The front axle of a rubber track, an M8 screw, slides 5 mm either way from the middle of a slot 18.4 mm long and 8.4 mm wide in each of two rails. One of these parts sits on the axle at each rail, clamped between the rail and a 12 mm spacer, and bears on a 4 mm stud that stands 3 mm proud of the rail, 20 mm behind the slot's middle. It must set the belt's tension in 1 mm steps, alike at both ends, and hold up to 116 N. The belt's edge runs 4 mm from the rail, whose end is rounded to a 29 mm radius. Mop water reaches it. Allow for 80 pieces a year.

Both ends of the axle must move by the same amount without a gauge, so the edge is a snail with eleven notches. From one notch to the next it turns 15 degrees and its reach grows by 1 mm, from 15 to 25 mm.

Each notch is cut to a 4.2 mm circle, so the stud drops in and stays there while the axle is tightened. The seat is about 2.5 mm wide, and at 116 N the pressure is 116 / (2.5 x 2) = 23 MPa, little for 304 stainless, which needs no coating in the wet.

At 2 mm thick it stays below the stud's end and leaves 2 mm to the belt. A body 24 mm across spreads the clamp over the rail's slot. An 8 mm wide tab reaches 35 mm from the axle; at the middle notch it stands 6 mm past the rail for a finger. It lies 180 degrees from that notch, so it stands about 4 mm or more past the rail at all eleven. At 105 degrees it would swing behind the rail at the two tightest notches and end 3 and 9.5 mm short of its edge, where no finger reaches it.

CAD program (FreeCAD, mm):

```python
"""Tension cam."""

import math
import FreeCAD as App
import Part
from FreeCAD import Vector

SPACER_BORE = 8.2
TENSION = 10
SNAIL_T, SNAIL_REACH, SNAIL_STEP, SNAIL_TAB, SNAIL_PIN = 2, 20, 15, (180, 35), 4


def polar(diameter, angle):
    a = math.radians(angle)
    return Vector(diameter / 2 * math.cos(a), diameter / 2 * math.sin(a), 0)


def on_snail(step, out):
    return polar(2 * (SNAIL_REACH + step + out), step * SNAIL_STEP)


notches = range(-TENSION // 2, TENSION // 2 + 1)
angle, reach = SNAIL_TAB

hub = Part.makeCylinder(12, SNAIL_T)
points = [Vector(0, 0, 0)]
points += [on_snail(k - 0.5, -1.4) for k in (*notches, notches[-1] + 1)]
points += [polar(30, angle)]
snail = Part.Face(Part.makePolygon(points + points[:1])).extrude(Vector(0, 0, SNAIL_T))
tab = Part.makeBox(reach - 4, 8, SNAIL_T, Vector(0, -4, 0))
tab.rotate(Vector(0, 0, 0), Vector(0, 0, 1), angle)
tab_end = Part.makeCylinder(4, SNAIL_T, polar(2 * (reach - 4), angle))
cam = hub.multiFuse([snail, tab, tab_end]).removeSplitter()

cuts = [Part.makeCylinder(SNAIL_PIN / 2 + 0.1, SNAIL_T + 2, on_snail(k, 0.1) - Vector(0, 0, 1)) for k in notches]
cuts.append(Part.makeCylinder(SPACER_BORE / 2, SNAIL_T + 2, Vector(0, 0, -1)))
cam = cam.cut(cuts).removeSplitter()

result = cam
Part.show(result)
```
